A hand pipette draws 5 to 300 µL into this single-use tip, which must seal on the pipette's rigid cone and keep the liquid visible and 5 mm clear of it. From the mouth face as datum, the cone's end (4.75 mm diameter, widening 0.07 mm per mm towards the mouth) seats at 7 mm, an ejector sleeve of 6.2 to 7.4 mm diameter pushes on the datum face, and the top of the rack plate, with square-edged 6.25 mm holes, lies at 10 mm. Seating should take under 30 N, though the rack support must survive 38 N; the orifice sees 0.5 N sideways. The last 8 mm must enter a 3 mm opening, within 60 mm overall. It meets ethanol, bleach and 121 °C steam, and 100 million are needed a year.

Sealing without a heavy push decides the socket. A bead at 6.3 mm, with a crest 0.3 mm wide, is the only place pressed onto the cone, by 0.04 mm on diameter. A land near the mouth meets the cone as it seats and stops the tip rocking.

Clear medical polypropylene stretches there by 0.8% and bears the steam and chemicals. Injection moulding suits the volume and forms the bore on steel; the bead strips off the core at 3.5% stretch.

The collar ends at 6.2 mm and would wedge in the hole, so six ribs reach 6.7 mm. Their ends bear on about 1.8 mm², or 21 MPa at 38 N. The flat mouth ring matches the ejector sleeve.

A wide body, steep neck and slender point hold 300 µL about 11 mm below the cone in a 52.5 mm length. The last 8 mm stay under 2.4 mm. Walls thin to 0.25 mm at the 0.6 mm orifice.

CAD program (build123d, mm):

```python
"""Tip."""

from math import radians, tan
from build123d import *

LENGTH = 52.5
FLANGE_D, FLANGE_Z, FLANGE_R, FLANGE_DRAFT = 7.4, 0.65, 0.3, 3
COLLAR_D, COLLAR_Z = 6.9, 1
SHOULDER_D, SHOULDER_Z = 6.2, 10
BODY_D = 6.15
NECK_D, NECK_Z, NECK_R = 4.5, 37.5, 3
POINT_D, POINT_Z, POINT_R = 2.4, 44.3, 15
END_D = 1.1
RIBS, RIB_W, RIB_FLANK = 6, 1, 35
RIB_D, RIB_END_D = 7.05, 6.7
RIB_DEPTH = 0.5  # crest to foot, which lies within the wall
SOCKET_D, SOCKET_TAPER = 5.2, 0.07
PRESS = 0.04
MOUTH_D = 6.2
LEAD_IN_Z, LEAD_IN_R, LAND_Z = 0.8, 0.8, 1.5
BEAD_Z, BEAD_W = 6.3, 1.2
BEAD_H, CREST_W, CREST_R = 0.1, 0.3, 0.6  # it strips off the core at 3.5% of the bore
STEP_Z, STEP_L = 13, 0.2
STEP_D, STEP_H = 4.6, 0.04
NECK_WALL, POINT_WALL = 0.4, 0.35
ORIFICE_D = 0.6


def socket_r(z):
    return (SOCKET_D - SOCKET_TAPER * z) / 2


def corners(sketch, z):
    return sketch.vertices().filter_by_position(Axis.Y, z - 0.01, z + 0.01)


def make_body():
    """The tip's outer form, solid: flange, ribbed collar, body, neck and point."""
    with BuildPart() as rib:
        foot = RIB_W / 2 + RIB_DEPTH * tan(radians(RIB_FLANK))
        for z, r in ((FLANGE_Z, RIB_D / 2), (SHOULDER_Z, RIB_END_D / 2)):
            with BuildSketch(Plane.XY.offset(z)):
                Polygon((r - RIB_DEPTH, -foot), (r, -RIB_W / 2), (r, RIB_W / 2), (r - RIB_DEPTH, foot), align=None)
        loft(ruled=True)
    with BuildPart() as body:
        with BuildSketch(Plane.XZ) as half:
            Polygon((0, 0), (FLANGE_D / 2, 0), (FLANGE_D / 2 - FLANGE_Z * tan(radians(FLANGE_DRAFT)), FLANGE_Z),
                    (COLLAR_D / 2, COLLAR_Z), (SHOULDER_D / 2, SHOULDER_Z), (BODY_D / 2, SHOULDER_Z),
                    (NECK_D / 2, NECK_Z), (POINT_D / 2, POINT_Z), (END_D / 2, LENGTH), (0, LENGTH), align=None)
            for z, radius in ((FLANGE_Z, FLANGE_R), (NECK_Z, NECK_R), (POINT_Z, POINT_R)):
                fillet(corners(half, z), radius)
        revolve(axis=Axis.Z)
        with PolarLocations(0, RIBS):
            add(rib.part)
    return body.part


def make_bore():
    """The room inside: lead-in, socket with its land and sealing bead, step, and the bore down to the orifice."""
    crest_from, crest_to = BEAD_Z - CREST_W / 2, BEAD_Z + CREST_W / 2
    socket = [(socket_r(z) + relief, z) for z, relief in (
        (LEAD_IN_Z, PRESS / 2), (LAND_Z, PRESS / 2),
        (BEAD_Z - BEAD_W / 2, BEAD_H), (crest_from, 0), (crest_to, 0), (BEAD_Z + BEAD_W / 2, BEAD_H))]
    with BuildPart() as bore:
        with BuildSketch(Plane.XZ) as half:
            Polygon((0, 0), (MOUTH_D / 2, 0), *socket,
                    (STEP_D / 2, STEP_Z), (STEP_D / 2 - STEP_H, STEP_Z + STEP_L), (NECK_D / 2 - NECK_WALL, NECK_Z),
                    (POINT_D / 2 - POINT_WALL, POINT_Z), (ORIFICE_D / 2, LENGTH), (0, LENGTH), align=None)
            for z, radius in ((LEAD_IN_Z, LEAD_IN_R), (crest_from, CREST_R), (crest_to, CREST_R),
                              (NECK_Z, NECK_R), (POINT_Z, POINT_R)):
                fillet(corners(half, z), radius)
        revolve(axis=Axis.Z)
    return bore.part


body, bore = make_body(), make_bore()
with BuildPart() as tip:
    add(body)
    add(bore, mode=Mode.SUBTRACT)

result = tip.part
```
